A cast box on the robot's column protects a circuit board from dust and water jets (IP65). It needs its lid.

Measured from the middle of the opening, the box's rim is 143 × 193 mm outside with corners of about 10 mm radius. The opening is 128 × 178. Along one long side the rim is milled back to 68 mm from the middle. Four M5 threads stand at ±60 and ±85 mm, in the corners.

Between rim and lid lies a foam gasket, 142 × 192 mm outside and about 7 mm wide along the sides. It is 3 mm thick and is squeezed to 2 by spacer rings, 8 mm across, around the screws. It then presses back with about 0.1 MPa, and it must stay evenly squeezed between the screws. The lid is opened for service. Plan for 1,500 a year.

The lid's real load is the gasket, which tries to arch it between screws 170 mm apart. I use a flat plate of 5 mm S235, laser-cut and powder coated.

The two long sides of the gasket press with at most 0.7 N on each millimetre. Over the 170 mm span that lifts the middle by 5 × 1.4 × 170⁴ / (384 × 210,000 × 1,479) = 0.05 mm, out of 1 mm of squeeze. A 3 mm plate would arch 0.23 mm and lose almost a quarter of it.

The outline is 142 × 192 mm with 10 mm corners, like the gasket. On three sides it stays just inside the rim; on the milled side both stand 3 mm out, and 4 mm of the foam still bear. Four 5.5 mm holes match the threads, 11 mm from the edges. The plate needs no folded rim: the screws pull it down hard on the spacers, which set the squeeze.

The part in OpenSCAD (millimetres):

```openscad
// Box lid.

$fn = 96;

eps = 0.01;

BOX_L = 140;
BOX_W = 190;
LID_T = 5;
LID_BOLTS = [[60, 85], [-60, 85], [-60, -85], [60, -85]];
BOLT_D = 5.5;
CORNER_R = 10;

module rounded_rectangle(length, width, radius) {
    offset(r = radius)
        square([length - 2 * radius, width - 2 * radius], center = true);
}

module bore(d, depth, points) {
    for (p = points)
        translate([p[0], p[1], -eps])
            cylinder(d = d, h = depth + 2 * eps);
}

difference() {
    linear_extrude(height = LID_T)
        rounded_rectangle(BOX_L + 2, BOX_W + 2, CORNER_R);
    bore(BOLT_D, LID_T, LID_BOLTS);
}
```
